Design the axle between gearbox and driven wheel of a guide robot. Take z outward from the outer face of the arm that carries both.

The gearbox has a hollow 14 mm output, open from z = -64 to -29, with a groove for a 5 mm key, 2.3 deep. Two bearings with 20 mm bores sit at z = 4 to 16 and 28 to 40; their inner rings are 27 across. A loose sleeve fills the gap between them, another runs from 40 to 52. The wheel's hub, bored 20, fills z = 52 to 72, with a groove for a 6 mm key, 2.8 deep. An M8 x 20 screw with a 4 mm washer must clamp the whole row from the outer end. Behind the bearings, the bore round the axle is 36; from z = -27 inward, the gearbox's spigot leaves only 25.2.

The motor's brake can put 26 N m through it, and the tyre presses with up to 370 N at z = 40. 40 a year.

The thin end decides the material. At the gearbox only 14 mm is available, less a 3 mm keyseat. Counted as a plain 11 mm bar, 26 N m gives 16 x 26,000/(π x 11³) = about 100 MPa in shear, which C45 carries with about half its yield in hand.

The axle is turned from both ends. A 25 mm collar from z = -28 to 4 stops the inner bearing, stays below its 27 mm ring and clears the gearbox's output by 1. Its last millimetre turns inside the gearbox's spigot, 0.1 clear all round. The bearing and gearbox seats are ground 0.01 over size to sit without play. The wheel's seat is 0.02 under, so a wheel comes off by hand.

The outer end stops at 71.5, half a millimetre inside the hub, so the washer presses on the hub and not on the axle. The M8 thread is 22 deep for a screw that reaches 15.5 into it.

Closed-end keyseats, 25 and 16 long, keep the keys from wandering.

CAD program (CadQuery, mm):

```python
"""Axle."""

import cadquery as cq

BEARING, SPACER, SHOULDER = (20, 42, 12), 12, 4  # 6004
STACK_END = SHOULDER + 2 * BEARING[2] + SPACER
WHEEL_SEAT, WHEEL_HUB = STACK_END + SPACER, (40, 20)
AXLE_STUB, AXLE_COLLAR, AXLE_END = (14, -62), (25, -28), WHEEL_SEAT + WHEEL_HUB[1] - 0.5
WHEEL_KEY, GEAR_KEY = (6, 16, 3.5, 2.8), (5, 25, 3, 2.3)  # DIN 6885: width, length, depth in shaft and in hub
WHEEL_KEY_Z, GEAR_KEY_Z = WHEEL_SEAT + 9.5, -46
AXLE_THREAD = 22
LEAD_IN = 0.5


def step(d, z0, z1):
    """A round step on the z axis."""
    return cq.Workplane("XY", origin=(0, 0, z0)).circle(d / 2).extrude(z1 - z0)


def key_plane(d, key, z):
    """The floor of a keyseat, on the +x side of the axle."""
    return cq.Plane(origin=(d / 2 - key[2], 0, z), xDir=(0, 0, 1), normal=(1, 0, 0))


KEYSEATS = [(key_plane(BEARING[0], WHEEL_KEY, WHEEL_KEY_Z), WHEEL_KEY), (key_plane(AXLE_STUB[0], GEAR_KEY, GEAR_KEY_Z), GEAR_KEY)]
STUB_FIT, BEARING_FIT = AXLE_STUB[0] + 0.01, BEARING[0] + 0.01  # ground to k5

part = (
    step(STUB_FIT, AXLE_STUB[1], AXLE_COLLAR[1]).faces("<Z").edges().chamfer(LEAD_IN)
    .union(step(AXLE_COLLAR[0], AXLE_COLLAR[1], SHOULDER).faces("<Z").edges().chamfer(LEAD_IN))
    .union(step(BEARING_FIT, SHOULDER, STACK_END))
    .union(step(BEARING[0] - 0.02, STACK_END, AXLE_END).faces(">Z").edges().chamfer(LEAD_IN))
    .cut(step(8, AXLE_END - AXLE_THREAD, AXLE_END))
)
for plane, key in KEYSEATS:
    part = part.cut(cq.Workplane(plane).slot2D(key[1], key[0]).extrude(key[0]))

result = part
```
